- Each robot has five rubber end stops, and each needs something rigid inside that its screws can clamp: 1,000 a year.
- Seat: at four places a slot 22.3 mm wide and 5 deep, at one a flat face.
- Screws: two M10 cap screws, 24 mm apart along the slot, heads 16 across and 10 high. The shortest are 35 mm long and need 15 mm of thread.
- Rubber is moulded round it, 58 mm long, 34 or 42 wide and up to 36 above the seat. It starts 6 mm above the seat and must cover ends and flanks.
- The screw heads must lie below the rubber's top.
- Load: up to 23 kN across the slot, in a rare overrun.

The screws must clamp metal, because rubber under a head would creep and let them loosen. Mild steel bar does this cheaply: a 22.225 × 31.75 mm section is sawn into 48 mm lengths, then drilled and counterbored.

The bar's width fits the 22.3 mm slot with under 0.1 mm of play, so its flanks need no milling. Two M10 at 45 kN hold only about 2 × 45 × 0.15 = 13.5 kN by friction. In a 23 kN blow the slot's shoulder takes over, at 23,000 / (48 × 5) = 96 MPa, well under the steel's 235.

Each screw grips 20 mm, which leaves 15 mm of a 35 mm screw for the thread. The 17 mm counterbore above is 11.75 deep and sinks the head. It leaves 2.6 mm of steel on each flank, enough to back the rubber. Outside the core there are 5 mm of rubber at each end, and 6 or 10 on the flanks.

CAD program (build123d, mm):

```python
"""Buffer core."""

import math
from typing import NamedTuple
from build123d import *

PITCH = {3: 0.5, 4: 0.7, 5: 0.8, 6: 1, 8: 1.25, 10: 1.5, 16: 2}  # ISO 261, coarse
CLEAR = {3: 3.4, 4: 4.5, 5: 5.5, 6: 6.6, 8: 9, 10: 11, 16: 18}  # ISO 273, medium
HEAD = {3: 5.5, 4: 7, 5: 8.5, 6: 10, 8: 13, 10: 16, 16: 24}  # ISO 4762
STOCK = 3  # on cast faces that are machined
FACE_GROOVE = (2.381, 1.35)


class Holes(NamedTuple):
    """Like holes that go into a face. kind: drill, tap or ream; a spot face rises from the face instead. lead is the chamfer at the mouth."""
    face: Plane
    at: list
    d: float
    depth: float
    kind: str = "drill"
    blind: bool = False
    fine: float = 0
    lead: float = 0

    @property
    def pitch(self):
        return self.fine or PITCH[self.d]

    @property
    def core(self):
        """The drill that goes before a tap or a reamer."""
        if self.kind == "tap":
            return math.ceil(10 * (self.d - self.pitch) - 1e-6) / 10
        return round(self.d - (0.2 if self.d < 13 else 0.5), 1)

    @property
    def drilled(self):
        return self.depth + (2 * self.pitch if self.kind == "tap" else 1)

    def places(self, lift=0.0):
        return [self.face.location * Pos(u, v, lift) for u, v in self.at]


class Seat(NamedTuple):
    """A round recess that rises from its floor; lead is the chamfer at its mouth, and a seat with one is an H7 fit."""
    floor: Plane
    d: float
    height: float
    lead: float = 0


class Flat(NamedTuple):
    """A faced rectangle, and the stock that comes off it; with a corner radius, it is a pocket."""
    face: Plane
    length: float
    width: float
    height: float
    corner: float = 0


class Groove(NamedTuple):
    """For an O-ring of that bore, in a face."""
    face: Plane
    d: float


class Slot(NamedTuple):
    """Round-ended, from the origin of a face along its X; lead is the chamfer at its mouth, and a slot with one is an H7 fit."""
    face: Plane
    length: float
    width: float
    depth: float
    lead: float = 0


class Rim(NamedTuple):
    """A faced ring, between two radii."""
    face: Plane
    inner: float
    outer: float


class Undercut(NamedTuple):
    """What a disc cutter leaves in the wall of a bore; it rises from the bore's floor."""
    floor: Plane
    d: float
    height: float


def top(z, x=0, y=0):
    return Plane((x, y, z), (1, 0, 0), (0, 0, 1))


def polar(r, angle):
    return r * math.cos(math.radians(angle)), r * math.sin(math.radians(angle))


def ring(circle, count, start=0.0):
    return [polar(circle / 2, start + 360 * k / count) for k in range(count)]


def clear(face, at, m, depth):
    return Holes(face, at, CLEAR[m], depth)


BUFFER_PITCH = 24
BUFFER_GRIP = 20
BUFFER_M = 10
BUFFER_AT = ring(BUFFER_PITCH, 2)
BUFFER_CORE = (48, 22.225, 31.75)
BUFFER_SCREWS = clear(top(BUFFER_GRIP), BUFFER_AT, BUFFER_M, BUFFER_GRIP)
BUFFER_SCREW_SEATS = Holes(top(BUFFER_GRIP), BUFFER_AT, HEAD[BUFFER_M] + 1, BUFFER_CORE[2] - BUFFER_GRIP, "spot")
UP = (Align.CENTER, Align.CENTER, Align.MIN)


def broken(points):
    """An outline (r, z); a third number is the chamfer on that corner."""
    out = []
    for before, (r, z, *edge), after in zip(points[-1:] + points[:-1], points, points[1:] + points[:1]):
        here = Vector(r, z)
        out += [tuple(here + (Vector(*p[:2]) - here).normalized() * edge[0])[:2] for p in (before, after)] if edge else [(r, z)]
    return out


def spun(points, at=Plane.XY):
    """The outline (r, z), revolved about the normal of a plane."""
    with BuildPart() as part:
        with BuildSketch(Plane(at.origin, at.x_dir, -at.y_dir)):
            Polygon(*broken(points), align=None)
        revolve(axis=Axis(at.origin, at.z_dir))
    return part.part


def oblong(length, width, corner, at=(0, 0)):
    with BuildSketch() as sketch:
        with Locations(at):
            RectangleRounded(length, width, corner)
    return sketch.sketch


def stadium(between, r, at=(0, 0), turn=0):
    with BuildSketch() as sketch:
        with Locations(at):
            SlotCenterToCenter(between, 2 * r, rotation=turn)
    return sketch.sketch


def machine(*features):
    """Cuts flats, rims, grooves, slots, seats and holes from the part that is being built."""
    for f in features:
        if isinstance(f, Flat) and f.corner:
            extrude(f.face * oblong(f.length, f.width, f.corner), f.height, mode=Mode.SUBTRACT)
        elif isinstance(f, Flat):
            with Locations(f.face):
                Box(f.length, f.width, f.height, align=UP, mode=Mode.SUBTRACT)
        elif isinstance(f, Groove):
            r, (wide, deep) = f.d / 2, FACE_GROOVE
            add(spun([(r, -deep), (r + wide, -deep), (r + wide, 1), (r, 1)], f.face), mode=Mode.SUBTRACT)
        elif isinstance(f, Slot):
            extrude(f.face.offset(1) * stadium(f.length, f.width / 2, (f.length / 2, 0)), -f.depth - 1, mode=Mode.SUBTRACT)
            if f.lead:
                loft([f.face.offset(z) * stadium(f.length, f.width / 2 + f.lead + z, (f.length / 2, 0)) for z in (1, -f.lead - 0.5)], mode=Mode.SUBTRACT)
        elif isinstance(f, Rim):
            add(spun([(f.inner, 0), (f.outer, 0), (f.outer, STOCK + 1), (f.inner, STOCK + 1)], f.face), mode=Mode.SUBTRACT)
        elif isinstance(f, Undercut):
            with Locations(f.floor):
                Cylinder(f.d / 2, f.height, align=UP, mode=Mode.SUBTRACT)
        elif isinstance(f, Seat):
            r, h = f.d / 2, f.height
            mouth = [(r, h - f.lead), (r + f.lead + 0.2, h + 0.2), (0, h + 0.2)] if f.lead else [(r, h), (0, h)]
            add(spun([(0, 0), (r, 0), *mouth], f.floor), mode=Mode.SUBTRACT)
        elif f.kind == "spot":
            with Locations(*f.places()):
                Cylinder(f.d / 2, f.depth, align=UP, mode=Mode.SUBTRACT)
        else:
            end = [(f.core / 2, -f.depth), (f.core / 2, -f.drilled), (0, -f.drilled - 0.18 * f.core)] if f.blind else [(0, -f.depth)]
            mouth = [(f.d / 2 + f.lead + 1, 1), (f.d / 2, -f.lead)] if f.lead else [(f.d / 2, 1)]
            tool = spun([(0, 1), *mouth, (f.d / 2, -f.depth), *end])
            with Locations(*f.places()):
                add(tool, mode=Mode.SUBTRACT)


with BuildPart() as part:
    Box(*BUFFER_CORE, align=UP)
    machine(BUFFER_SCREW_SEATS, BUFFER_SCREWS)

result = part.part
```
